Job: join a guided cylinder's yoke to the gripper bracket below it. Take x and y from the cylinder's axis.

The yoke is 58 × 26 and has four M4 threads at (±10, ±10), open downward, and two seats for 7 mm centring sleeves at (±10.5, 0), which stand 1.4 mm out. The bracket's top is flat, 60 wide, and runs from y −30 to 28. It has M4 threads at (±25, −24.5) and (±25, 22.5), and carries two 6 mm dowels at (15.5, −24.5) and (−15.5, 22.5).

The slide pushes with 68 N, and its stop lands 27 mm off the axis, so expect a steady 1.9 N m. The bracket must come off and go back to the same place while this part stays on the yoke. Height here is height lost under the tool, so keep it thin. Sixteen a year, dry indoor air.

The two screw patterns don't overlap, and the bracket has to come off alone, so the part is a flat plate with two sets of counterbored holes facing opposite ways. Yoke screws go in from below and are covered by the bracket. Bracket screws go in from above, outside the yoke, where a key can reach them.

Counterbores 5 deep hide the 4 mm heads. A thickness of 10 leaves 5 mm under each head, and going thinner would eat straight into that. The 1.9 N m bears hardest on the yoke's screws, which are only 20 mm apart. Across their 28.3 mm diagonal it pulls one screw with 1900 / 28.3 = 67 N, light work for an M4 that is tightened to a few thousand newtons.

Two sleeve seats, 1.6 deep, locate the yoke. Two holes 0.02 over 6 mm slip onto the bracket's dowels, so it returns to its place. The outline matches the bracket, 60 × 58 with 2 mm corner chamfers. Milled from 6061-T6 and anodised.

The part in OpenSCAD (millimetres):

```openscad
// Adapter plate. The cylinder's axis is at x = 0, y = -14 here, so y is 14 less than in the brief; the top face, under the yoke, is at z = -43.

$fn = 96;
eps = 0.01;

CLEARANCE = 4.5;  // M4
COUNTERBORE = 8;  // M4
LEAD_IN = 0.5;
DOWEL = 6;
EASY = 0.02;
SLEEVE_D = 7;
SLEEVE_SEAT = 1.6;
CYL_D = 28;
STROKE = 30;
CYL_Y = -CYL_D / 2;
YOKE_T = 10;
YOKE_TOP = -3 - STROKE;
YOKE_SCREWS = [for (y = [-10, 10], x = [-10, 10]) [x, CYL_Y + y]];
YOKE_SLEEVES = [for (x = [-10.5, 10.5]) [x, CYL_Y]];  // on the yoke's centre line
SLIDE_W = 60;
SLIDE_FRONT = -44;
SLIDE_BACK = 14;
SLIDE_EDGE = 2;
ADAPTER_T = 10;
ADAPTER_SINK = 5;
ADAPTER_TOP = YOKE_TOP - YOKE_T;
ADAPTER_SCREWS = [for (y = [-38.5, 8.5], x = [-25, 25]) [x, y]];
ADAPTER_DOWELS = [[15.5, -38.5], [-15.5, 8.5]];
BRACKET_TOP = ADAPTER_TOP - ADAPTER_T;

// Holes going up from z = 0, with an optional conical lead-in.
module drill(points, d, depth, lead_in = 0) {
    for (p = points) translate([p[0], p[1], -eps]) {
        cylinder(d = d, h = depth + eps);
        if (lead_in > 0)
            cylinder(r1 = d / 2 + lead_in + eps, r2 = d / 2, h = lead_in + eps);
    }
}

module counterbore(points, sink, through) {
    drill(points, COUNTERBORE, sink);
    drill(points, CLEARANCE, through);
}

function chamfered(x0, x1, y0, y1, c) = [
    [x0 + c, y0], [x1 - c, y0], [x1, y0 + c], [x1, y1 - c],
    [x1 - c, y1], [x0 + c, y1], [x0, y1 - c], [x0, y0 + c]
];

SLIDE_CORNERS = chamfered(-SLIDE_W / 2, SLIDE_W / 2, SLIDE_FRONT, SLIDE_BACK, SLIDE_EDGE);

module adapter() {
    difference() {
        translate([0, 0, BRACKET_TOP])
            linear_extrude(ADAPTER_T) polygon(SLIDE_CORNERS);

        // down from the top face
        translate([0, 0, ADAPTER_TOP]) mirror([0, 0, 1]) {
            counterbore(ADAPTER_SCREWS, ADAPTER_SINK, ADAPTER_T + eps);
            drill(YOKE_SLEEVES, SLEEVE_D, SLEEVE_SEAT);
        }

        // up from the bottom face
        translate([0, 0, BRACKET_TOP]) {
            drill(ADAPTER_DOWELS, DOWEL + EASY, ADAPTER_T + eps, LEAD_IN);
            counterbore(YOKE_SCREWS, ADAPTER_SINK, ADAPTER_T + eps);
        }
    }
}

adapter();
```
